Oil mist must not enter a motor under its power socket, whose foot is 40 mm long and 41 mm wide with 6 mm front corners and sits on a flat face at about 100 °C. Taking the foot's front edge and centre line as datum, four M4 screws pass at 8.5 and 31.5 mm, 9.5 mm to each side. On the centre line an earth terminal, 8 mm wide under a 9 mm washer, must lie on bare metal at 9 mm and reaches back to 17.7 mm, and a cable grommet with a 14 mm rim sits at 25 mm. The seal between foot and face may take up to 1 mm when clamped. The yearly need is 300 pieces.

Silicone keeps its spring at 100 °C, and 1 mm sheet squeezed to 0.8 mm evens out the painted faces. At 300 a year, laser cutting needs no die.

The outline follows the foot, with all corners rounded to 6 mm. One keyhole opening serves both the earth terminal and the leads. It has a 10 mm wide slot from the earth screw to the grommet, which clears the washer by 0.5 mm, and a 15 mm round end, which clears the grommet's rim by the same. The terminal therefore clamps metal to metal, and the soft sheet cannot loosen its screw.

The opening leaves 4 mm of gasket at the front edge and at least 1.7 mm beside the four 4.5 mm screw holes, so the seal runs unbroken round the opening.

CAD program (FreeCAD, mm):

```python
"""Socket gasket. Flat gasket under the power socket"""

import math

import FreeCAD as App
import Part
from FreeCAD import Vector

CLEAR = {2.5: 2.9, 3: 3.4, 4: 4.5, 5: 5.5, 6: 6.6, 8: 9}
SOCKET_W = 41
SOCKET_FOOT = 40
SOCKET_R = 6
LEAD_HOLE_X = 25
LEAD_OPENING = 15
SOCKET_SCREWS = [(x, y) for x in (8.5, 31.5) for y in (-9.5, 9.5)]
EARTH_SPOT = (9, 0)
EARTH_OPENING = 10
GASKET_T = 1


def keyhole():
    """Leaves room for the grommet, and lets the earth lug lie on the body's own metal"""
    x = EARTH_SPOT[0]
    r = EARTH_OPENING / 2
    lead_r = LEAD_OPENING / 2
    neck_x = LEAD_HOLE_X - math.sqrt(lead_r**2 - r**2)
    return Part.Face(Part.Wire([
        Part.Arc(Vector(x, r, 0), Vector(x - r, 0, 0), Vector(x, -r, 0)).toShape(),
        Part.LineSegment(Vector(x, -r, 0), Vector(neck_x, -r, 0)).toShape(),
        Part.Arc(Vector(neck_x, -r, 0), Vector(LEAD_HOLE_X + lead_r, 0, 0), Vector(neck_x, r, 0)).toShape(),
        Part.LineSegment(Vector(neck_x, r, 0), Vector(x, r, 0)).toShape(),
    ]))


gasket = Part.makeBox(SOCKET_FOOT, SOCKET_W, GASKET_T, Vector(0, -SOCKET_W / 2, 0))
corners = [e for e in gasket.Edges if e.BoundBox.ZLength > GASKET_T / 2]
gasket = gasket.makeFillet(SOCKET_R, corners)
for x, y in SOCKET_SCREWS:
    gasket = gasket.cut(Part.makeCylinder(CLEAR[4] / 2, GASKET_T, Vector(x, y, 0)))
gasket = gasket.cut(keyhole().extrude(Vector(0, 0, GASKET_T)))

result = gasket.removeSplitter()
Part.show(result)
```
